The job: hang a wheelchair's legrest between the two walls of the seat frame so that it can swing up by 80 degrees.

Measured from the chair's middle, each wall's outer face is at 94. A flanged bronze bush with a 10 mm bore sits in it, from 88.4 to 97.9. A shoulder screw, 10 mm in diameter with a 10 mm shoulder and an M8 thread, goes through each bush from outside and must turn with the legrest. The legrest's tube is 40 wide, stands in the middle and is welded on.

Actuator and footplate together load the tube with 2.1 kN across the bar. Movement is slow, a few times an hour. We need 3,000 a year, and the legrest must come off for transport.

The bar is a beam held at both ends and loaded in the middle. Each bush takes 1.05 kN, about 73 mm from the tube's side: 77 N m. On a 20 mm round bar that is 98 MPa, well under the 235 of S235. This steel also welds easily to the tube, so plain bright bar is enough. It is sawn a little long, faced square to length at both ends in a lathe, and tapped.

At 176 long it ends at 88 on each side, 0.4 short of the bushes. The shoulder screws seat firmly on its end faces, and their heads come to 98, just clear of the flanges. That leaves only 0.1 on each side, and a short bar would make the heads nip the flanges, so its length is held to 176 +0.2/0. That isn't enough by itself: the walls of the folded frame, 188 over their outer faces, can easily stand 0.5 further apart, and the heads would then nip the flanges all the same. The screws must have 12 mm shoulders instead of 10, which leave 2.1 on each side, and shims under their heads that take up all but 0.1 to 0.3 of it. Then the legrest can turn freely and has under a millimetre of side play.

Each end has an M8 thread 16 deep, twice its diameter. Undoing the two screws frees the legrest at the knee. Nothing on the bar itself wears, because the screws' shoulders run in the bushes.

The part in FreeCAD (millimetres):

```python
"""Knee bar."""

import FreeCAD as App
import Part
from FreeCAD import Vector

Y = Vector(0, 1, 0)
SIDES = (-1, 1)
PITCH = {3: 0.5, 4: 0.7, 5: 0.8, 6: 1, 8: 1.25, 10: 1.5, 14: 1.5}
CORE = {3: 2.5, 4: 3.3, 5: 4.2, 6: 5, 8: 6.8, 10: 8.5}
DRILL_POINT = 0.3  # height of a 118 degree point, in diameters
KNEE_BAR = (20, 176)


def hole(shape, d, start, way, depth):
    return shape.cut(Part.makeCylinder(d / 2, depth, start, way))


def blind(shape, d, start, way, depth):
    """Drilled hole that ends in the drill's point."""
    shape = hole(shape, d, start, way, depth)
    return shape.cut(Part.makeCone(d / 2, 0, DRILL_POINT * d, start + way * depth, way))


def tapped(shape, d, start, way, depth):
    """Blind thread, drilled three pitches deeper."""
    shape = hole(shape, d, start, way, depth)
    return blind(shape, CORE[d], start, way, depth + 3 * PITCH[d])


def make_knee_bar():
    d, length = KNEE_BAR
    bar = Part.makeCylinder(d / 2, length, Vector(0, -length / 2, 0), Y)
    for s in SIDES:
        bar = tapped(bar, 8, Vector(0, s * length / 2, 0), Y * -s, 16)
    return bar


result = make_knee_bar()
Part.show(result)
```
